The last axis of a robot gets its drive through the centre of a detachable wrist. This part brings the torque from a splined coupling to a bevel gear.

Positions are distances from the wrist centre.
- Bevel gear, 17 mm bore, for a 5 x 5 x 12 mm key: from 24.2 to 38 mm, then a 0.5 mm shim.
- Ball bearing 17 x 40 x 12: from 38.5 mm.
- A hollow shaft of 22.2 mm bore surrounds the part from 52.5 to 200 mm and turns at another speed.
- Ball bearing 17 x 26 x 5: from 201 mm. A seal sleeve of 17 mm bore follows, up to 222 mm.
- Coupling with an internal spline, module 0.8 and 17 teeth: from 234 mm. The driving shaft's end is at 252 mm.

Torque is 22 N m, and 55 N m at peak, in both directions, at up to 1,300 rpm. The wrist must plug in and out axially. 100 a year.

Gear, bearings and sleeve all need a 17 mm seat, and the wrist has to unplug. So it is a plain stepped shaft with a male spline at its rear.

It runs from 24.5 to 250 mm, which leaves 2 mm to the driving shaft. Both seats are ground to 17.01 mm. Between them the shaft is 20.64 mm thick, which gives each bearing a shoulder and leaves 0.8 mm all round inside the hollow shaft. The key seat is 3 mm deep and lies under the gear.

The spline's blank is 15.2 mm across, so the rear bearing and the sleeve pass over it. The teeth are 16 mm long. Before them a neck of 11.2 x 12 mm, with a radius of 1.4 mm at each end, lets the hob run out.

That neck is the weakest section. At 55 N m it sees 16 x 55,000 / (π x 11.2³) = 199 MPa of shear. Mild steel would yield there, so the shaft is 42CrMo4, quenched and tempered to 1,000 MPa, turned, hobbed and ground.

With sharp corners at its ends, the neck would still crack in time. They about double the stress, to 400 MPa, and in torque that reverses this steel endures only about 300 MPa. The radii of 1.4 mm bring the peak down to about 1.35 x 199 = 269 MPa. Larger ones don't fit at the teeth, whose chamfer leaves a face only 1.5 mm high.

CAD program (build123d, mm):

```python
"""Flange stub."""

import math
from collections import namedtuple
from build123d import *

Key = namedtuple("Key", "shaft w h sunk length tight", defaults=(0,))  # DIN 6885; the hub is ground so much under size (over, if negative)
Gear = namedtuple("Gear", "module teeth z0 z1")
Mitre = namedtuple("Mitre", "module teeth face hub back key")
Ring = namedtuple("Ring", "bore d width")


def polar(radius, angle):
    return radius * math.cos(math.radians(angle)), radius * math.sin(math.radians(angle))


def on_z(z, way=1, x=0, y=0):
    return Plane((x, y, z), (1, 0, 0), (0, 0, way))


JOURNALS = {150: 150.015, 65: 65.014, 40: 40.012, 35: 35.01, 25: 25.02, 22: 22.009, 17: 17.01}  # ISO 286 k5 to m6, on made and bought shafts alike
BOND = 0.03
BACKLASH = {0.8: 0.04, 1.25: 0.04, 2: 0.1, 2.5: 0.125, 3: 0.1, 6: 0.15}
SHIM = 0.5
INNER_BEARING = Ring(17, 26, 5)
INNER_SLEEVE = Ring(17, 20, 16)
SHAFT_KEYS = {"roll": Key(65, 6, 6, 3.5, 16, 0.05), "bend": Key(40, 6, 6, 3.5, 16, 0.04), "flange": Key(17, 5, 5, 3, 12, 0.015)}
BIG_MITRE, SMALL_MITRE = Mitre(3, 26, 12, 54, 70, SHAFT_KEYS["bend"]._replace(tight=0.015)), Mitre(3, 18, 10, 30, 38, SHAFT_KEYS["flange"])
NECK_BEARING = Ring(40, 62, 12)
NOSE_BEARING = Ring(17, 40, 12)
NOSE_Z, NECK_BEARINGS_Z, STUB_BEARING_Z = SMALL_MITRE.back + SHIM, (BIG_MITRE.back + SHIM, 150), 201
SPLINES = {"bend": (1.25, 28), "flange": (0.8, 17)}
SPLINE_L = 16
SPLINE_NECK = 12
NECK_RADIUS = 1.4  # at both ends of the neck, against fatigue; the chamfered teeth leave a face of 1.5 for it
SPLINE_Z = {"bend": 191, "flange": STUB_BEARING_Z + INNER_BEARING.width + INNER_SLEEVE.width}  # where each stub's neck begins
SHAFT_BORE = 22.225
STUB_END = {k: z + SPLINE_NECK + SPLINE_L for k, z in SPLINE_Z.items()}


def shaft_outline(seat, bar, x0, x1, x2=None, x3=None):
    d = JOURNALS[seat]
    return [(size, x) for size, x in ((d, x0), (d, x1), (bar, x1), (bar, x2), (d, x2), (d, x3)) if x is not None]


def spline(axis, end):
    return Gear(*SPLINES[axis], end - SPLINE_L, end)


def splined(axis, d, end):
    """A shaft of this diameter ends in a neck, where the hob runs out, and the spline's blank."""
    module, teeth, z0, z1 = spline(axis, end)
    neck, tips = module * (teeth - 3), module * (teeth + 2)
    return [(d, z0 - SPLINE_NECK), (neck, z0 - SPLINE_NECK), (neck, z0), (tips, z0), (tips, z1)]


STUB_FRONT = NOSE_Z + NOSE_BEARING.width
STUBS = {
    "bend": [(26, STUB_FRONT), *shaft_outline(40, 44.45, STUB_FRONT, NECK_BEARINGS_Z[0] + NECK_BEARING.width, NECK_BEARINGS_Z[1]), *splined("bend", JOURNALS[40], STUB_END["bend"]),
             (INNER_BEARING.d + BOND, STUB_END["bend"]), (INNER_BEARING.d + BOND, STUB_BEARING_Z - 1), (SHAFT_BORE, STUB_BEARING_Z - 1), (SHAFT_BORE, STUB_FRONT + 2), (26, STUB_FRONT + 2)],
    "flange": [(0, 24.5), *shaft_outline(17, 20.637, 24.5, STUB_FRONT, STUB_BEARING_Z), *splined("flange", JOURNALS[17], STUB_END["flange"]), (0, STUB_END["flange"])],
}
STUB_KEYS_Z = {"bend": STUB_FRONT + 10, "flange": 31.5}
CUT = Mode.SUBTRACT


def eased(outline, edge=0.5):
    """A turned outline with a lead-in chamfer on each square outside corner."""
    points = [Vector(d / 2, z) for d, z in outline]
    sense = sum(a.cross(b).Z for a, b in zip(points, points[1:] + points[:1]))
    out = []
    for a, b, c in zip(points[-1:] + points[:-1], points, points[1:] + points[:1]):
        u, v = b - a, c - b
        square = abs(u.dot(v)) < 1e-6 and u.cross(v).Z * sense > 0 and b.X > 0 and min(u.length, v.length) > 2.5 * edge
        out += [b - u.normalized() * edge, b + v.normalized() * edge] if square else [b]
    return [(2 * p.X, p.Y) for p in out]


def polygon(points, radii=0):
    """A flat face; radii is one radius for all corners, or {corner: radius}."""
    sense = sum(a[0] * b[1] - a[1] * b[0] for a, b in zip(points, [*points[1:], points[0]]))
    with BuildSketch() as sketch:
        Polygon(*(points if sense > 0 else points[::-1]), align=None)
        if isinstance(radii, dict):
            for k, radius in radii.items():
                fillet(sketch.vertices().sort_by_distance((*points[k], 0))[0], radius)
        elif radii:
            fillet(sketch.vertices(), radii)
    return sketch.sketch


def oval(length, width):
    with BuildSketch() as sketch:
        SlotOverall(length, width)
    return sketch.sketch


def turned(outline, plane=Plane.XY, mode=Mode.ADD):
    half = Plane(plane.origin, plane.x_dir, -plane.y_dir) * polygon([(d / 2, z) for d, z in outline])
    return revolve(half, Axis(plane.origin, plane.z_dir), mode=mode)


def key_at(key, z, mode=Mode.ADD):
    """A round-ended key, or its seat, on the +x side of a shaft along z."""
    extrude(Plane((key.shaft / 2 - key.sunk, 0, z), (0, 0, 1), (1, 0, 0)) * oval(key.length, key.w), key.h, mode=mode)


def half_tooth(module, teeth, radius):
    """Half the angle that an involute tooth of 20 degrees covers at this radius."""
    pitch, pressure = module * teeth / 2, math.radians(20)
    roll = math.acos(min(1, pitch * math.cos(pressure) / radius))
    return math.degrees((math.pi * module / 2 - BACKLASH[module]) / (2 * pitch) + math.tan(pressure) - pressure - math.tan(roll) + roll)


def tooth_gap(gear):
    m, n = gear.module, gear.teeth
    root, tip = m * (n / 2 - 1.25), m * (n / 2 + 1.05)
    low = max(root, m * n / 2 * math.cos(math.radians(20)))
    with BuildSketch() as gap:
        with BuildLine():
            sides = [[polar(r, way * (180 / n - half_tooth(m, n, r))) for r in (root, low, (low + tip) / 2, tip)] for way in (1, -1)]
            for side in sides:
                ThreePointArc(*side[1:])
                if low > root:
                    Line(*side[:2])
            Line(sides[0][0], sides[1][0])
            Polyline(sides[0][3], (tip + m, 0), sides[1][3])
        make_face()
        if m > 3 and low > root:  # the hob leaves a coarse pinion's roots round
            fillet(gap.vertices().group_by(Axis.X)[0], 0.55 * m)
    return gap.sketch


def hob(gear):
    with BuildPart(mode=Mode.PRIVATE) as gap:
        extrude(on_z(gear.z0 - 1) * tooth_gap(gear), gear.z1 - gear.z0 + 2, dir=(0, 0, 1))
    add([Rot(0, 0, (k + 0.5) * 360 / gear.teeth) * gap.part for k in range(gear.teeth)], mode=CUT)


outline = STUBS["flange"]
key = SHAFT_KEYS["flange"]
places = [STUB_KEYS_Z["flange"]]
teeth = spline("flange", STUB_END["flange"])

with BuildPart() as piece:
    turned(eased(outline))
    fillet(piece.edges().filter_by(GeomType.CIRCLE).sort_by(SortBy.RADIUS)[:2], NECK_RADIUS)  # the neck's ends are the smallest circles
    for z in places:
        key_at(key, z, CUT)
    if teeth:
        hob(teeth)

result = piece.part
```
